- Dry body of an underwater stereo camera head, open at the back. 30 a year.
- Datum: centre of the lid joint; x sideways, y up, z forward.
- Lid at z = 0: its O-ring runs 47 mm from a centre line 160 mm long, its twelve M4 screws 54.5 mm from it. Its spigot enters the housing's mouth by 3 mm, with 0.1 mm a side, and props the walls against the water.
- Two glass domes at x ±83 on the front face, z = 92: flange 82 × 4 mm, O-ring 71 × 2.5, clear opening 60 mm. Each retaining ring has six M3 screws on an 89 mm circle.
- Front guard: four M4 screws at (±24, ±53.5).
- Inside the front: camera plate with four M4 screws at (±47, ±22) and 3 mm dowels at (±20, 0). Its cameras reach 38 mm back; electronics on the lid reach 17 mm forward.
- Hangs from a plate at y = 59 by four M6 screws at x ±22, z 20 and 52; the head weighs 5 kg.
- Skid plates stand 280 mm apart.
- Sea water at 3 MPa outside.

The housing must keep 3 MPa out and hold two domes in fixed relation to the cameras. One block of 6061-T6, milled from both ends and hard anodised, has no joints except those of lid and domes, and a casting pattern would not pay at 30 a year.

The section is two half circles joined by flats. The walls are 8 mm thick. Between the front wall and the 10 mm flange, a flat strip 68 mm long sees 3 × 68² / (2 × 8²) = 108 MPa, under half of yield. This counts on the lid's spigot, which props the flange from inside along the flats; the mouth must keep its 86 mm width to fit it.

The front wall is 14 mm, so the camera plate's blind threads end at least 3.5 mm short of the water. That leaves a room 78 mm deep, with 23 mm between cameras and electronics for cables. Each dome sits in a recess 82.2 mm wide and 1.5 mm deep, which centres it.

Pads above and below thicken the wall to 16 mm, enough for blind M6 threads. The flange is 278 mm wide and passes between the skid plates with 1 mm a side.

The part in FreeCAD (millimetres):

```python
"""Stereo housing."""

import math
import FreeCAD as App
import Part
from FreeCAD import Vector

PITCH = {2: 0.4, 2.5: 0.45, 3: 0.5, 4: 0.7, 5: 0.8, 6: 1.0, 8: 1.25, 10: 1.5, 14: 1.5, 16: 1.5}
GROOVE = {1.5: (2.1, 1.2), 2: (2.8, 1.6), 2.5: (3.4, 2.0)}  # O-ring cord: width and depth, 20% squeeze
HEAD_SPAN = 160
BASELINE = 166
HOOD_SCREWS = [(x, y) for x in (-24, 24) for y in (-53.5, 53.5)]
HOUSING_Y, HOUSING_L, HOUSING_R, HOUSING_ROOM_R, HOUSING_FRONT_T = 156, 92, 51, 43, 14
FLANGE_R = 59
FLANGE_T = 10
PAD_HALF = 34
LID_SCREW_R = 54.5
HANGERS = [(x, y) for x in (-22, 22) for y in (104, 136)]
PORT_FLANGE_D = 82
PORT_BORE = 60
PORT_SEAL_D = 71
RETAINER_PCD = 89
PORT_SEAT_D = PORT_FLANGE_D + 0.2
PORT_SEAT = 1.5
PLATE_SCREWS, PLATE_DOWELS = [(x, y) for x in (-47, 47) for y in (-22, 22)], [(-20, 0), (20, 0)]
Y = Vector(0, 1, 0)
Z = Vector(0, 0, 1)
SIDES = (1, -1)


def both_sides(half):
    """A half outline and its mirror image about u = 0."""
    return [*half, *[(-p[0], *p[1:]) for p in reversed(half)]]


def bolt_circle(diameter, count, start=0):
    turns = [math.radians(start + 360 * k / count) for k in range(count)]
    return [(diameter / 2 * math.cos(a), diameter / 2 * math.sin(a)) for a in turns]


def on(points, z):
    return [(u, v, z) for u, v in points]


def prism(points, height):
    """An upright prism through (u, v) or (u, v, corner radius)."""
    corners = [Vector(p[0], p[1], 0) for p in points]
    solid = Part.Face(Part.makePolygon(corners + corners[:1])).extrude(Z * height)
    for radius in sorted({p[2] for p in points if len(p) == 3}):
        places = [Vector(p[0], p[1], height / 2) for p in points if len(p) == 3 and p[2] == radius]
        edges = [e for e in solid.Edges if any(e.CenterOfMass.distanceToPoint(c) < 0.001 for c in places)]
        solid = solid.makeFillet(radius, edges)
    return solid


def holes(mouths, way, d, depth):
    return [Part.makeCylinder(d / 2, depth, Vector(*p), way) for p in mouths]


def tapped(mouths, way, m, depth):
    """Blind threads, drilled two pitches deeper."""
    return holes(mouths, way, m, depth) + holes(mouths, way, m - PITCH[m], depth + 2 * PITCH[m])


def stadium(radius, height):
    """The stereo head's section, extruded: two half circles HEAD_SPAN apart."""
    x = HEAD_SPAN / 2
    a, b = Vector(x, -radius, 0), Vector(x, radius, 0)
    c, d = Vector(-x, radius, 0), Vector(-x, -radius, 0)
    wire = Part.Wire([
        Part.Arc(a, Vector(x + radius, 0, 0), b).toShape(),
        Part.LineSegment(b, c).toShape(),
        Part.Arc(c, Vector(-x - radius, 0, 0), d).toShape(),
        Part.LineSegment(d, a).toShape(),
    ])
    return Part.Face(wire).extrude(Z * height)


def face_groove(centres, z, ring_bore, cord):
    """O-ring grooves in a face that looks along +z."""
    width, depth = GROOVE[cord]
    rings = []
    for x, y in centres:
        base = Vector(x, y, z - depth)
        outer = Part.makeCylinder((ring_bore + cord + width) / 2, depth, base)
        inner = Part.makeCylinder((ring_bore + cord - width) / 2, depth, base)
        rings.append(outer.cut(inner))
    return rings


EYES = [(side * BASELINE / 2, 0) for side in SIDES]
RETAINER_SCREWS = bolt_circle(RETAINER_PCD, 6)
LID_SCREWS = [(side * x, y) for side in SIDES for x, y in
              [(22, LID_SCREW_R), (22, -LID_SCREW_R), *[(HEAD_SPAN / 2 + u, v) for u, v in bolt_circle(2 * LID_SCREW_R, 6, 30) if u > -1]]]
ROOM_DEPTH = HOUSING_L - HOUSING_FRONT_T

pad = [(PAD_HALF + 22, HOUSING_R - 2), (PAD_HALF + 22, HOUSING_R), (PAD_HALF + 8, HOUSING_R, 12), (PAD_HALF, FLANGE_R, 4)]
upper_pad = prism(both_sides(pad), HOUSING_L)
lower_pad = upper_pad.mirror(Vector(0, 0, 0), Y)

housing = stadium(HOUSING_R, HOUSING_L)
housing = housing.multiFuse([stadium(FLANGE_R, FLANGE_T), upper_pad, lower_pad]).removeSplitter()
housing = housing.cut(stadium(HOUSING_ROOM_R, ROOM_DEPTH))

for tools in (
    holes(on(EYES, HOUSING_L), -Z, PORT_BORE, HOUSING_FRONT_T),
    holes(on(EYES, HOUSING_L), -Z, PORT_SEAT_D, PORT_SEAT),
    face_groove(EYES, HOUSING_L - PORT_SEAT, PORT_SEAL_D, 2.5),
    tapped([(x + u, v, HOUSING_L) for x, _ in EYES for u, v in RETAINER_SCREWS], -Z, 3, 7),
    tapped(on(HOOD_SCREWS, HOUSING_L), -Z, 4, 10),
    tapped(on([p for p in LID_SCREWS if abs(p[0]) < PAD_HALF], 0), Z, 4, 10),
    holes(on([p for p in LID_SCREWS if abs(p[0]) > PAD_HALF], 0), Z, 4, FLANGE_T),
    tapped(on(PLATE_SCREWS, ROOM_DEPTH), Z, 4, 7.5),
    holes(on(PLATE_DOWELS, ROOM_DEPTH), Z, 3, 6),
    tapped([(x, FLANGE_R, HOUSING_Y - y) for x, y in HANGERS], -Y, 6, 9.5),
):
    housing = housing.cut(tools)

result = housing.removeSplitter()
Part.show(result)
```
